- Job: one of four uprights that hold an overhead box above two track units of a crop-straddling machine.
- Datum: the deck's top, 435 mm above the ground.
- Foot: stands on the deck.
- Braces: one 60.3 mm wide meets the face toward the deck's end, up to 348 mm. Two 41.3 mm wide meet the inner and outer faces, up to 343 mm.
- Box floor rails: 41.3 mm wide, meeting it from 1,150 to 1,198 mm.
- Top: a corner post of 41.3 × 60.3 mm section carries on from 1,250 mm, its longer side across the machine.
- Load: 1,600 N sideways at the ground, when a laden track slides.
- Rain can get inside. Yearly need: 240.

The side force acts 1,585 mm below the box's floor rails, so the leg bends with 1,600 × 1.585 = 2,536 N m there. I match the post's 41.3 × 60.3 mm section and set the 60.3 mm side across the machine, where it resists this best.

With a 4 mm wall the section modulus is about 11,300 mm³ and the stress 225 MPa. S235 would have almost no margin, so the tube is S355. A 2.5 mm wall would reach about 328 MPa.

The leg is sawn square at 1,250 mm. It has three 12 mm cross holes at 455, 545 and 730 mm. They cut the stressed faces, and at the highest the net section sees about 213 MPa, still below the peak at the rails.

Water that enters leaves by a 6 mm drain, 9 mm above the foot, but only down to the hole's lower edge: the last 6 mm stay in the foot, where the paint doesn't reach. The leg is painted after welding, and then the foot is coated inside with cavity wax, sprayed in through the drain, which is left open.

The part in build123d (millimetres):

```python
"""Leg."""

import math
from build123d import *

INCH = 25.4
TUBE_W, TUBE_H, TUBE_R = 1.625 * INCH, 2.375 * INCH, 4  # legs, braces, decks, posts and cross members
TUBE_WALL = 2.5
LEG_WALL, LEG_R, END_RAIL_WALL = 4, 5, 3  # in S355; they bear 225 MPa when a laden track slides sideways
RAIL_H, RAIL_WALL = 1.875 * INCH, 2  # box rails, TUBE_W wide
BEAM, BEAM_WALL, BEAM_R = 2.375 * INCH, 4.2, 7
STEM, STEM_WALL, STEM_R = 2 * INCH, 3, 5  # the fork's stem, which slides in the beam with 1.1 of play
PANEL_T = 1.52
SKIN_T = 3.04
CLEAR = {4: 4.5, 5: 5.5, 8: 9, 10: 11, 12: 13.5, 20: 22}  # clearance holes
HEIGHT = 1960
BOX_L = 1300
BOX_W = 2000
DECK_L, DECK_W, DECK_Z = 2000, 330, 435
CARCASS_T = 16
LUG_H = 14
TRACK_T = CARCASS_T + LUG_H
IDLER_D = 260
AXIS_Z = IDLER_D / 2 + TRACK_T
WHEEL_D = 140
WHEEL_Z = TRACK_T + WHEEL_D / 2
TOP_WHEEL_Z = 2 * AXIS_Z - WHEEL_Z
AXLE_D = 1.25 * INCH
BEAM_Z = WHEEL_Z + AXLE_D / 2 + BEAM / 2
BEAM_TOP = BEAM_Z + BEAM / 2
BEAM_X0, BEAM_X1, BEAM_MITRE = -630, 657, 20
CROSS_Z, CROSS_TOP = BEAM_TOP + TUBE_H / 2, BEAM_TOP + TUBE_H
CROSS_U = DECK_W / 2 - SKIN_T
POST_U = (DECK_W - TUBE_H) / 2
DECK_FRAME_Z = DECK_Z - SKIN_T - TUBE_H / 2
POST_L = DECK_FRAME_Z - TUBE_H / 2 - CROSS_TOP
FISH_STEP = 65
FISH_Z = [CROSS_Z + k * FISH_STEP for k in range(3)]
SLEEVE_HOLE = 22.5
BRACKET_U = 350
STUB_L = TOP_WHEEL_Z - AXLE_D / 2 - BEAM_TOP
STEM_L = 260
LEG_X = (BOX_L - TUBE_W) / 2
LEG_TOP, LEG_HOLES, LEG_HOLE_D = 1685, (890, 980, 1165), 12
DRAIN_H, DRAIN_D = 9, 6  # at each leg's foot, for the rain that the cross holes let in; cavity wax guards the steel below it
LONG_LEAN, LONG_REACH, SIDE_LEAN, SIDE_REACH = 45, 348, 20, 125
FRAME_TOP = HEIGHT - PANEL_T
TOP_RAIL_L = 750
INSIDE_X, INSIDE_Y = BOX_L / 2 - TUBE_W, BOX_W / 2 - TUBE_H
RAIL_HOLE_STEP = 272
RAIL_HOLES = [(k - 1.5) * RAIL_HOLE_STEP for k in range(4)]
MOUNT_X = 315
MOUNT_HOLE = 11
RUNNER_W = 1.5 * INCH
RUNNER_H = 0.875 * INCH
RUNNER_Y0 = -690
RUNNER_Y1 = 975
RUNNER_L = RUNNER_Y1 - RUNNER_Y0
UP = (Align.CENTER, Align.CENTER, Align.MIN)
ALONG_Y = (90, 0, 0)


def sin(degrees):
    return math.sin(math.radians(degrees))


def cos(degrees):
    return math.cos(math.radians(degrees))


def tan(degrees):
    return math.tan(math.radians(degrees))


FRAME_TUBE = (TUBE_W, TUBE_H, TUBE_WALL, TUBE_R)
LEG_TUBE = (TUBE_W, TUBE_H, LEG_WALL, LEG_R)
RAIL_TUBE = (TUBE_W, RAIL_H, RAIL_WALL, TUBE_R)


def brace_length(depth, lean, reach):
    return reach / sin(lean) - depth / 2 * (tan(lean) + 1 / tan(lean))


def bolt_holes(*spots):
    return [(z, SLEEVE_HOLE, "through x") for z in spots]


CROSS_BOLTS = bolt_holes(CROSS_U - POST_U, CROSS_U + POST_U)
TUBES = {
    "Track beam": ((BEAM, BEAM, BEAM_WALL, BEAM_R), BEAM_X1 - BEAM_X0, (0, BEAM_MITRE), []),
    "Front cross member": (FRAME_TUBE, 2 * CROSS_U, (0, 0), CROSS_BOLTS + [(CROSS_U, CLEAR[20], "through x")]),
    "Cross member": (FRAME_TUBE, 2 * CROSS_U, (0, 0), CROSS_BOLTS),
    "Rear cross member": (FRAME_TUBE, CROSS_U + BRACKET_U, (0, 0), CROSS_BOLTS),
    "Bracket tube": (FRAME_TUBE, BRACKET_U - BEAM / 2, (0, 0), []),
    "Top axle stub": (FRAME_TUBE, STUB_L, (0, 0), []),
    "Fork stem": ((STEM, STEM, STEM_WALL, STEM_R), STEM_L, (0, 0), []),
    "Deck post": (FRAME_TUBE, POST_L, (0, 0), bolt_holes(*[z - CROSS_TOP for z in FISH_Z[1:]])),
    "Deck rail": (FRAME_TUBE, DECK_L - TUBE_W, (-45, 45), []),
    "Deck end": (FRAME_TUBE, DECK_W - TUBE_W, (-45, 45), []),
    "Deck cross tube": (FRAME_TUBE, DECK_W - 2 * TUBE_W, (0, 0), []),
    "Leg": (LEG_TUBE, LEG_TOP - DECK_Z, (0, 0), [(DRAIN_H, DRAIN_D, "underside"), *[(z - DECK_Z, LEG_HOLE_D, "through y") for z in LEG_HOLES]]),
    "Long brace": (FRAME_TUBE, brace_length(TUBE_W, LONG_LEAN, LONG_REACH), (-LONG_LEAN, 90 - LONG_LEAN), []),
    "Side brace": ((TUBE_H, TUBE_W, TUBE_WALL, TUBE_R), brace_length(TUBE_H, SIDE_LEAN, SIDE_REACH), (-SIDE_LEAN, 90 - SIDE_LEAN), []),
    "Corner post": (LEG_TUBE, FRAME_TOP - TUBE_W / 2 - LEG_TOP, (0, 45), []),
    "Corner rail": (FRAME_TUBE, LEG_X - TOP_RAIL_L / 2, (0, 45), []),
    "Top rail": (FRAME_TUBE, TOP_RAIL_L, (0, 0), []),
    "Long rail": (RAIL_TUBE, 2 * INSIDE_X, (0, 0), [(INSIDE_X + x, MOUNT_HOLE, "underside") for x in RAIL_HOLES]),
    "End rail": ((TUBE_W, RAIL_H, END_RAIL_WALL, LEG_R), 2 * INSIDE_Y, (0, 0), []),
    "Centre rail": (RAIL_TUBE, BOX_W - 2 * TUBE_W, (0, 0), []),
    "Grid rail": (RAIL_TUBE, INSIDE_X - TUBE_W / 2, (0, 0), [(MOUNT_X - TUBE_W / 2, MOUNT_HOLE, "underside")]),
    "Runner": ((RUNNER_W, RUNNER_H, RAIL_WALL, TUBE_R), RUNNER_L, (0, 0), []),
}
name = "Leg"

(w, h, wall, corner), length, (start, end), holes = TUBES[name]
spare = 2 * w
with BuildPart() as tube:
    with BuildSketch(Plane.XY.offset(-spare)):
        RectangleRounded(w, h, corner)
        RectangleRounded(w - 2 * wall, h - 2 * wall, corner - wall, mode=Mode.SUBTRACT)
    extrude(amount=length + 2 * spare)
    split(bisect_by=Plane((0, 0, 0), z_dir=(-sin(start), 0, cos(start))), keep=Keep.TOP)
    split(bisect_by=Plane((0, 0, length), z_dir=(-sin(end), 0, cos(end))), keep=Keep.BOTTOM)
    for z, d, way in holes:
        with Locations((0, 0, z)):
            Cylinder(d / 2, spare, rotation=(0, 90, 0) if way == "through x" else ALONG_Y, align=UP if way == "underside" else Align.CENTER, mode=Mode.SUBTRACT)

result = tube.part
```
